Inside a stereo microscope, one level plate holds the lower zoom lenses and steadies the guide rods. Positions are from the point midway between the two beams: x to the right, y to the rear.

- Two lenses, 20 mm in diameter, at x ±12, y 0, seated 5 mm below the top face; each beam needs 17 mm.
- Guide rods of 6 mm at (±33, −14) and (0, −22).
- Two laser barrels of 6 mm at (±13, −16).
- A focus motor with an M12 nose, 8 mm long, at (33, −31), entering from above.
- A vertical wall at x −46 carries the plate by two M4 screws at y −22 and 36, which enter 8 mm.
- Lens carriages run above and below, and may come to rest on either face.
- The housing allows x to 50 and y to −52.
- Stray light spoils the image.
- 200 per year.

What matters here is that lenses, rods and motor keep their places relative to each other. So I machine all their seats in one piece, mostly from above in a single set-up, out of 6061-T6 plate.

It is 8 mm thick. That takes the motor's whole nose, leaves 2 mm above and below the M4 threads in the edge, and gives each lens a 5 mm seat with a 3 mm ledge round a 17 mm opening. The rod holes are 6.02 mm, so the rods slide in but don't wander.

The plate reaches from the wall to x 43. Its front edge runs at y −30 and steps out to −41 only round the motor; the rest would be dead weight in the head. Both faces stay flat, because the carriages stop against them. It is finished black against stray light.

The model, in build123d:

```python
"""Optics shelf. The point midway between the two beams lies at x 46, y -28 here, and the plate's top face at z -12."""

import math
from functools import cache
from typing import NamedTuple
from build123d import *

AXLE_X, AXLE_Z = -190, 1140  # lengths and angles of the microscope's stand, down to LEAN; they place the plate, but don't shape it
UPRIGHT = 880
ARM = 1060
ARM_Y = 85
HEAD_DROP = 644
LEAN, LIFT, HEAD_TURN, INCLINE = 45.5, 10.5, -45, 4
LEAD_IN = 0.5  # chamfer on seats and shaft ends
WORLD = Location()
AXLE = Pos(AXLE_X, 0, AXLE_Z)
UP = AXLE * Rot(0, 90 - LEAN, 0)
ELBOW = Pos((UP * Pos(-UPRIGHT, ARM_Y, 0)).position)
BOOM = ELBOW * Rot(0, LIFT, 0)
TIP = Pos((BOOM * Pos(-ARM, 0, 0)).position)
CARRIER = TIP * Pos(0, 0, -HEAD_DROP) * Rot(0, 0, HEAD_TURN)
HEAD = CARRIER * Rot(INCLINE, 0, 0)
OPTICS = HEAD * Pos(24, -4, -24)  # the frame in which the plate is drawn
CUT = Mode.SUBTRACT
FACING = {"+z": Rot(0, 0, 0), "-z": Rot(180, 0, 0), "+y": Rot(-90, 0, 0), "-y": Rot(90, 0, 0), "+x": Rot(0, 90, 0), "-x": Rot(0, -90, 0)}
PITCH = {3: 0.5, 4: 0.7, 5: 0.8, 6: 1, 8: 1.25, 10: 1.5, 12: 1.75, 16: 2}
TAPPING_PILOT = 2.3


def point(axis, level, spot=(0, 0)):
    """Sketches across x are (y, z), across y (x, z), across z (x, y)."""
    xyz = list(spot)
    xyz.insert("xyz".index(axis), level)
    return Vector(*xyz)


def facing(way, level=0, spot=(0, 0)):
    """A place whose z points that way."""
    return Pos(point(way[1], level, spot)) * FACING[way]


def grid(firsts, seconds):
    return [(a, b) for a in firsts for b in seconds]


def corner(before, at, after, radius):
    """Start, middle and end of the arc that rounds a corner."""
    u, v = (before - at).normalized(), (after - at).normalized()
    half = math.radians(u.get_angle(v)) / 2
    reach = radius / math.tan(half)
    return at + u * reach, at + (u + v).normalized() * (radius / math.sin(half) - radius), at + v * reach


def closed(turns):
    """A sketch bounded by arcs (start, middle, end) and the straights between them."""
    with BuildSketch() as sketch:
        with BuildLine():
            for (start, middle, end), following in zip(turns, turns[1:] + turns[:1]):
                if (end - start).length > 1e-6:
                    ThreePointArc(start, middle, end)
                if (following[0] - end).length > 1e-6:
                    Line(end, following[0])
        make_face()
    return sketch.sketch


def contour(*corners):
    """A polygon of (a, b) or (a, b, corner radius)."""
    at = [Vector(*c[:2]) for c in corners]
    return closed([corner(at[k - 1], at[k], at[(k + 1) % len(at)], c[2]) if c[2:] and c[2] else (at[k],) * 3 for k, c in enumerate(corners)])


def discs(diameter, *spots):
    with BuildSketch() as sketch:
        with Locations(*(spots or [(0, 0)])):
            Circle(diameter / 2)
    return sketch.sketch


def extrusion(axis, start, end, sketch, draft=0, edge=0):
    """A sketch extruded along an axis; it narrows by the draft toward the end, whose edge may be rounded."""
    plane = {"x": Plane.YZ, "y": Plane.XZ, "z": Plane.XY}[axis].shift_origin((0, 0, 0))
    way = point(axis, 1 if end > start else -1)
    faces = [Pos(point(axis, start)) * (plane * face) for face in sketch.faces()]
    with BuildPart() as piece:
        for face in faces:
            extrude(face if face.normal_at().dot(way) > 0 else Face(face.wrapped.Reversed()), abs(end - start), dir=way, taper=draft)
        if edge:
            fillet([e for face in piece.faces().group_by(Axis((0, 0, 0), way))[-1] for e in face.outer_wire().edges()], edge)
    return piece.part


def prism(axis, start, end, sketch, mode=Mode.ADD, draft=0, edge=0):
    add(extrusion(axis, start, end, sketch, draft, edge), mode=mode)


def rod(axis, diameter, start, end, *spots, mode=Mode.ADD):
    prism(axis, start, end, discs(diameter, *spots), mode)


def bore(axis, diameter, start, end, *spots):
    rod(axis, diameter, start, end, *spots, mode=CUT)


def revolution(*profile):
    """A solid turned about z from (diameter, z) or (diameter, z, corner radius)."""
    with BuildPart() as piece:
        revolve(Plane.XZ * contour(*[(p[0] / 2, *p[1:]) for p in profile]), Axis.Z)
    return piece.part


def seat(place, diameter, depth, through=0, beyond=0):
    """A bore with a lead-in, down from a place; a smaller hole may go on beyond its shoulder."""
    rest = [(through, -depth), (through, -depth - beyond), (0, -depth - beyond)] if through else [(0, -depth)]
    add(place * revolution((0, 0), (diameter + 2 * LEAD_IN, 0), (diameter, -LEAD_IN), (diameter, -depth), *rest), mode=CUT)


class Screws(NamedTuple):
    """One set of screws: thread, length, what they pass before the thread bites, and where their heads bear."""
    size: float
    length: float
    grip: float
    places: list
    head: str = "cap"

    def within(self, *frames):
        return self._replace(places=[frame * place for frame in frames for place in self.places])


def screws(size, length, grip, frame, way, level, spots, head="cap"):
    return Screws(size, length, grip, [frame * facing(way, level, spot) for spot in spots], head)


def holes(fixing, frame, *profile):
    cutter = revolution((0, profile[0][1]), *profile, (0, profile[-1][1]))
    add([frame.inverse() * place * cutter for place in fixing.places], mode=CUT)


def tap(fixing, frame=WORLD, through=0, over=1):
    """Tapped holes, or pilot holes for tapping screws; through is the thickness that the tap goes right through."""
    d, top = fixing.size, over - fixing.grip
    if fixing.head == "tapping":
        holes(fixing, frame, (TAPPING_PILOT, top), (TAPPING_PILOT, -fixing.length - 1))
    elif through:
        holes(fixing, frame, (d, top), (d, -fixing.grip - through - 1))
    else:
        end, core = -fixing.length - math.ceil(1.5 * PITCH[d]), round(d - PITCH[d], 2)
        holes(fixing, frame, (d, top), (d, end), (core, end), (core, end - math.ceil(2 * PITCH[d])))


COVER_WALL = 2.5
MOTOR_NOSE = (12, 8)
OPTIC = (46, -28)  # the viewing axis
BODY_X = -9
BODY_Z = -88
WALL_X = BODY_X + 1
SHELF_Z, FLOOR_Z, SHELF_T = -20, BODY_Z + COVER_WALL, 8
STEREO = [(OPTIC[0] + s * 12, OPTIC[1]) for s in (-1, 1)]
ROD_SPOT, ZOOM_PUSH, FORK_SPOT = (-33, -14), (-33, 0), (0, -22)  # from the viewing axis
OPTIC_RODS, ZOOM_PUSHES = ([(OPTIC[0] + s * x, OPTIC[1] + y) for s in (1, -1)] for x, y in (ROD_SPOT, ZOOM_PUSH))
FORK_ROD, FOCUS_PUSH = (OPTIC[0], OPTIC[1] + FORK_SPOT[1]), (OPTIC_RODS[1][0], OPTIC_RODS[1][1] - 17)
FLOOR_SCREWS, SHELF_SCREWS = (screws(4, 12, 4, OPTICS, "-x", WALL_X + 4, grid((-50, 8), (z + SHELF_T / 2,))) for z in (FLOOR_Z, SHELF_Z))
LASERS = [(OPTIC[0] + s * 13, OPTIC[1] - 16) for s in (-1, 1)]


@cache
def make_optics_shelf():
    top = SHELF_Z + SHELF_T
    with BuildPart() as piece:
        prism("z", SHELF_Z, top, contour((0, -58, 2), (60, -58, 10), (69, -69, 8), (89, -69, 10), (89, 16, 4), (0, 16, 2)))
        for spot in STEREO:
            seat(facing("+z", top, spot), 20, 5, 17, 3)
        bore("z", 6.02, SHELF_Z, top, *OPTIC_RODS, FORK_ROD)
        bore("z", 6.1, SHELF_Z, top, *LASERS)
        bore("z", MOTOR_NOSE[0], SHELF_Z, top, FOCUS_PUSH)
        tap(SHELF_SCREWS, OPTICS)
    return piece.part


result = make_optics_shelf()
```
